Purpose: a plate that carries one lift motor of a drone and can be taken out together with it from the boom.

Datum: the motor's axis.

- Motor base: 46 mm diameter, four M3 threads on a 25 mm circle at 45 degrees, 5.5 mm deep, with windings above. Screws come from below and are M3 x 8.
- The motor's turning bell is 59 mm across and starts 6.5 mm above the base's face.
- The base's rim has four round notches of 6 mm radius, on the x and y axes. Three 3 mm leads come down through one of them at x = 22, within y ±5.
- Below, the plate stands on four spacers at x ±16.5, y ±20.5. M3 screws come up through them and reach 5.5 mm past their tops.
- The recess around it measures 46 x 56 mm, corner radius 10 mm.
- Peak thrust is 45 N up, peak torque 0.9 N m. The motor runs hot; rain can reach it.
- Needed: 600 a year.

Heat and threads both point to metal. I use 6061-T6: a laser-cut blank, 44 x 54 mm and 5 mm thick, whose recess, holes and threads are milled in one set-up. Anodising protects it.

A round recess, 46.2 mm across and 2 mm deep, centres the motor; it breaks out at the plate's 44 mm sides. It leaves a 3 mm floor, so the M3 x 8 screws reach 5 mm into the base and stop short of its 5.5 mm. A 2 mm floor would push them through toward the windings.

The four corner threads lie outside the recess and keep the full 5 mm. From there to the motor's screws is 14 mm. A quarter of the thrust, 11 N, bends a 15 mm strip of the floor to about 7 MPa, so strength is no issue.

A notch 12 mm wide and 4 mm deep on one side passes the leads. I cut it on both sides, so the plate fits either way round.

CAD program (FreeCAD, mm):

```python
"""Motor seat. A recess centres the motor's base."""

import math
import FreeCAD as App
import Part
from FreeCAD import Vector

SLIP = 0.2  # play of the motor's base in the recess, on the diameter
M3_CLEAR = 3.4
SEAT_SIZE = (44, 54)
SEAT_T = 5
SEAT_FLOOR = 3
SEAT_SCREWS = (33, 41)
SEAT_CORNER, SEAT_HOLE, SEAT_NOTCH, SEAT_NOTCH_X = 10, 11, 12, 18  # the notch passes the motor's leads
LIFT_BASE = 46
LIFT_CIRCLE = 25  # four M3 on a 25 circle


def grid(size):
    return [(i * size[0] / 2, j * size[1] / 2) for i in (-1, 1) for j in (-1, 1)]


def motor_holes(circle):
    return [(circle / 2 * math.cos(a), circle / 2 * math.sin(a)) for a in (math.radians(45 + 90 * k) for k in range(4))]


def rounded_plate(x, width, length, radius):
    """A plate of the seat's thickness with round corners, centred on (x, 0)."""
    plate = Part.makeBox(width, length, SEAT_T, Vector(x - width / 2, -length / 2, 0))
    return plate.makeFillet(radius, [e for e in plate.Edges if e.BoundBox.ZLength > SEAT_T / 2])


def hole(x, y, d):
    """A round hole through the seat."""
    return Part.makeCylinder(d / 2, SEAT_T + 2, Vector(x, y, -1))


seat = rounded_plate(0, *SEAT_SIZE, SEAT_CORNER)
notch_x = SEAT_NOTCH_X + SEAT_NOTCH / 2
cuts = [rounded_plate(x, SEAT_NOTCH, SEAT_NOTCH, 3) for x in (-notch_x, notch_x)]
cuts.append(Part.makeCylinder((LIFT_BASE + SLIP) / 2, SEAT_T - SEAT_FLOOR, Vector(0, 0, SEAT_FLOOR)))
cuts.append(hole(0, 0, SEAT_HOLE))
cuts += [hole(x, y, M3_CLEAR) for x, y in motor_holes(LIFT_CIRCLE)]
cuts += [hole(x, y, 3) for x, y in grid(SEAT_SCREWS)]  # M3
for tool in cuts:
    seat = seat.cut(tool)

result = seat.removeSplitter()
Part.show(result)
```
